Each wheel in a toy robot's feet may only roll forward. Design the catch that stops it rolling back. The toy has four, so 400,000 a year, dropped in by hand.

Measure from the wheel's axle, and sideways from its middle plane. The ratchet on the wheel has 14 saw teeth between radii 4.5 and 5.5, from 2.5 to 5.2 to one side. The tyre beside it has radius 7 and is 5 wide. The catch pivots 10.5 ahead of the axle at the same height, in open-topped slots 2.2 wide in two walls, inner faces 5.6 to either side, each 1.2 thick. Once the catch is in, ribs in the foot's cover close the slots 1.1 above the pivot. The sole's floor lies 3.9 below the pivot. The tyre grips the floor with up to 3 N. The toy gets carried about upside down, and the catch must work again once it stands.

Three newtons at the tyre become 3 × 7 / 5 = 4.2 N at the teeth, little enough for a small plastic catch. I let it fall onto the ratchet by its own weight: a spring for each would add 400,000 tiny pieces a year to hand assembly.

It is a single acetal moulding, because it slides over the teeth at every step. The arm is 1.9 mm thick and runs beside the tyre, from 3.3 to 5.2 mm off the middle plane, within the ratchet's width. It arches over the ratchet and hooks a tooth just ahead of the top.

Pegs of 2.0 mm lie in the slots, and shoulders 10.7 mm apart keep the arm in line with the ratchet.

Turned over, the pawl would swing away and might not come back. A tail on the other side of the pivot meets the sole's floor after 12.5°, so the hook always stays above the wheel and drops back.

The part in FreeCAD (millimetres):

```python
"""Pawl. The origin is its pivot, ahead of the wheel and in the wheel's middle plane; X points rearward, Y up, Z sideways to the ratchet. Its weight keeps the hook on the ratchet, and its tail meets the sole before it can fall over."""

import math
import FreeCAD as App
import Part
from FreeCAD import Vector

WALL = 1.6
THIN_PIN = 2
FOOT_RIM = 1.5
WHEEL_D = 14
PAWL_REACH = 10.5
AXLE_Z = WHEEL_D / 2 - FOOT_RIM
FRAME_X = 5.6
FRAME_T = 1.2
RATCHET_Z = (2.5, 5.2)
HOOK_ANGLE = 112
PAWL_LIFT = 12.5


def outline(corners, z=0.0):
    """A closed wire through corners, rounded where they have a radius."""
    spots, bends = [Vector(c[0], c[1], z) for c in corners], []
    for k, c in enumerate(corners):
        tip, before, after = spots[k], spots[k - 1], spots[(k + 1) % len(spots)]
        if len(c) > 2:
            into, away = (tip - before).normalize(), (after - tip).normalize()
            turn = into.getAngle(away)
            room = 0.46 * min((tip - before).Length, (after - tip).Length) / math.tan(turn / 2)
            r = min(c[2], room)
            leg = r * math.tan(turn / 2)
            middle = tip + (away - into).normalize() * (r * (1 / math.cos(turn / 2) - 1))
            bends.append((tip - into * leg, middle, tip + away * leg))
        else:
            bends.append((tip,))
    edges = []
    for bend, following in zip(bends, [*bends[1:], bends[0]]):
        if len(bend) > 1:
            edges.append(Part.Arc(*bend).toShape())
        edges.append(Part.LineSegment(bend[-1], following[0]).toShape())
    return Part.Wire(edges)


def slab(corners, z0, z1):
    """An outline at z0, extruded to z1."""
    return Part.Face(outline(corners, z0)).extrude(Vector(0, 0, z1 - z0))


def polar(at, length, angle):
    """The point at length from at, angle degrees from +X."""
    return (at[0] + length * math.cos(math.radians(angle)), at[1] + length * math.sin(math.radians(angle)))


on = lambda r, angle: polar((PAWL_REACH, 0), r, angle)
tail = polar((0, 0), 5, 180 + math.degrees(math.asin((AXLE_Z - WALL) / 5)) - PAWL_LIFT)
arm = [(-4.6, -1.8), tail, (0.6, -1.2), on(6, 142), on(5.85, HOOK_ANGLE + 0.5), on(4.72, HOOK_ANGLE + 0.5), on(4.85, HOOK_ANGLE - 3), on(6.2, HOOK_ANGLE - 22), (*on(8, HOOK_ANGLE - 16), 0.8), (*on(8.4, 128), 3), (-1.2, 0.9)]
shoulder, end, inner = FRAME_X - 0.25, FRAME_X + FRAME_T + 0.4, RATCHET_Z[0] + 0.8

pin = Part.makeCylinder(THIN_PIN / 2, 2 * end, Vector(0, 0, -end))
barrel = Part.makeCone(1.6, 1.8, inner + shoulder, Vector(0, 0, -shoulder))
hub = Part.makeCylinder(1.8, shoulder - inner, Vector(0, 0, inner))

result = slab(arm, inner, RATCHET_Z[1]).multiFuse([barrel, hub, pin]).removeSplitter()
Part.show(result)
```
